A servo motor needs its 115 mm long body, which holds the stator against 12 N·m up to 110 °C and helps to shed about 100 W in still, wet air; 20,000 a year. From the front end, the steel stator (Ø102.18) fills 16 to 84 mm, enters from the front and gets a Ø4 radial dowel at 50. Ø101.97 spigots with O-rings enter 7 mm at both ends, and four M5 screws run full length at (29, 48) mm from the axis and its quarter turns. Four M8 bolts at 45° on a 130 mm circle need straight tool access from behind. On top, 55.2 mm above the axis, sits a connector base centred at 93 mm, sealed by an O-ring in a groove of Ø38.6 outside. It needs M4 threads at x ±10.5, an earth thread M4 at x −5, 86.5 mm, and a Ø8 lead hole at x 0, 101 mm.

The section can be the same from end to end, so I extrude it in 6063-T6, saw it and bore it. Corners recessed to 35.7 mm from the centre lines clear the bolts. Each of the eight lobes beside them has a Ø6 channel; four take the screws and the others keep the walls even. Shallow flutes add cooling surface and stop short of the connector base's seal.

The bore is Ø102, which gives the stator 0.18 mm of shrink. About 0.075 mm is left at 110 °C, and the dowel backs it up. A Ø100 shoulder at 84 mm sets the stator's depth. The tapped holes lie behind that shoulder, where the wall is 5.2 mm instead of 4.2 and no thread meets the stator. Both mouths open by a 20° ramp 1.5 mm long, so that the O-rings slide in uncut. The top is milled flat over the rear 44 mm for the base.

The model, in CadQuery:

```python
"""Housing. The solid's z runs from its front end, and y is up.

STACK_Z, SHIELD_Z and the other constants in _Z, STACK_MID and STACK_END count from the motor's mounting face, FLANGE_T in front of that end.
"""

from math import radians, tan
import cadquery as cq

FRAME = 111
FLANGE_T = 12
TIE_X = 29
TIE_Y = 48
NOTCH, NOTCH_BEVEL, NOTCH_R, LOBE_R = 35.7, 7, 3, 2
HOUSING_L = 115
BORE = 102
SHOULDER_BORE = 100
FLUTE_R, FLUTE_PITCH, FLUTES_A_SIDE, FLUTES_ON_TOP = 1.25, 4.5, 15, 3
SHIELD_Z = FLANGE_T + HOUSING_L
SPIGOT_L = 7
LEAD_IN = 0.5
RAMP_L, RAMP_ANGLE = 1.5, 20  # ISO 3601-2 lead-in for the O-rings, which are greased
CHANNEL_D = 6
STACK_L = 68
STACK_Z = 28
STACK_MID, STACK_END = STACK_Z + STACK_L / 2, STACK_Z + STACK_L
DOWEL_D = 4
DOWEL_Y = 49
POWER_Z = SHIELD_Z - 22
SEAT_Y, SEAT_L = FRAME / 2 - 0.3, 44  # the pedestal's faced seat
EAR_X = 10.5
LEAD_HOLE = 8
LEAD_Z = POWER_Z + 8
EARTH_X = -5
EARTH_Z = POWER_Z - 6.5


def slope(depth, angle):
    return depth * tan(radians(angle))


def four_ways(points):
    """The points, and their copies at each quarter turn."""
    return [(x * c - y * s, x * s + y * c) for c, s in ((1, 0), (0, 1), (-1, 0), (0, -1)) for x, y in points]


TIES = four_ways([(TIE_X, TIE_Y)])
SPARE_LOBES = four_ways([(TIE_Y, TIE_X)])
EARS = [(EAR_X, 0), (-EAR_X, 0)]
HOUSING_TAPS = [(x, POWER_Z + z) for x, z in EARS] + [(EARTH_X, EARTH_Z)]
RAMP_H = slope(RAMP_L, RAMP_ANGLE)


def on_frame(edge):
    """Whether the edge lies on one of the four outer sides."""
    c = edge.Center()
    return max(abs(c.x), abs(c.y)) > FRAME / 2 - 0.01


def body():
    half, bevel = FRAME / 2, NOTCH + NOTCH_BEVEL
    return (
        cq.Workplane("XY")
        .polyline(four_ways([(half, NOTCH), (bevel, NOTCH), (NOTCH, bevel), (NOTCH, half)]))
        .close()
        .extrude(HOUSING_L)
        .edges("|Z").filter(lambda e: not on_frame(e)).fillet(NOTCH_R)
        .edges("|Z").filter(on_frame).fillet(LOBE_R)
    )


def extrusion():
    """The extrusion: body outline, cooling flutes and a screw channel in each lobe."""
    flutes = [(k - FLUTES_A_SIDE // 2) * FLUTE_PITCH for k in range(FLUTES_A_SIDE)]
    places = []
    for side in (FRAME / 2, -FRAME / 2):
        places += [(side, f) for f in flutes]
        places += [(f, side) for f in flutes[:FLUTES_ON_TOP] + flutes[-FLUTES_ON_TOP:]]
    grooves = cq.Workplane("XY").pushPoints(places).circle(FLUTE_R).extrude(HOUSING_L)
    channels = cq.Workplane("XY").pushPoints(TIES + SPARE_LOBES).circle(CHANNEL_D / 2).extrude(HOUSING_L)
    return body().cut(grooves).cut(channels)


def housing_bore():
    """(r, z) from the front: O-ring ramp, stator seat, relief, the stator's shoulder, rear spigot seat and ramp."""
    r, land, shoulder, rear = BORE / 2, SHOULDER_BORE / 2, STACK_END - FLANGE_T, HOUSING_L - SPIGOT_L - LEAD_IN
    return [(r + RAMP_H, 0), (r, RAMP_L), (r, shoulder - 2.2), (r + 0.4, shoulder - 1), (r + 0.4, shoulder), (land, shoulder),
            (land, rear), (r, rear), (r, HOUSING_L - RAMP_L), (r + RAMP_H, HOUSING_L)]


def dowel_hole():
    """Drilled and reamed from the top into housing and yoke together, once they are shrunk."""
    return (
        cq.Workplane("XZ", origin=(0, FRAME / 2, STACK_MID - FLANGE_T))
        .circle(DOWEL_D / 2)
        .extrude(FRAME / 2 - DOWEL_Y)
    )


bore = (
    cq.Workplane("XZ")
    .polyline([(0, 0), *housing_bore(), (0, HOUSING_L)])
    .close()
    .revolve(360, (0, 0, 0), (0, 1, 0))
)
housing = extrusion().cut(bore)

# Seat for the pedestal, its holes, and the dowel hole
seat = cq.Workplane("XY", origin=(0, SEAT_Y, HOUSING_L - SEAT_L)).box(FRAME, 1, SEAT_L, centered=(True, False, False))
taps = (
    cq.Workplane("XZ", origin=(0, SEAT_Y, -FLANGE_T))
    .pushPoints(HOUSING_TAPS)
    .circle(2)
    .extrude(10)
)
lead_hole = (
    cq.Workplane("XZ", origin=(0, SEAT_Y, -FLANGE_T))
    .center(0, LEAD_Z)
    .circle(LEAD_HOLE / 2)
    .extrude(10)
)
housing = housing.cut(seat).cut(taps).cut(lead_hole).cut(dowel_hole())

result = housing
```
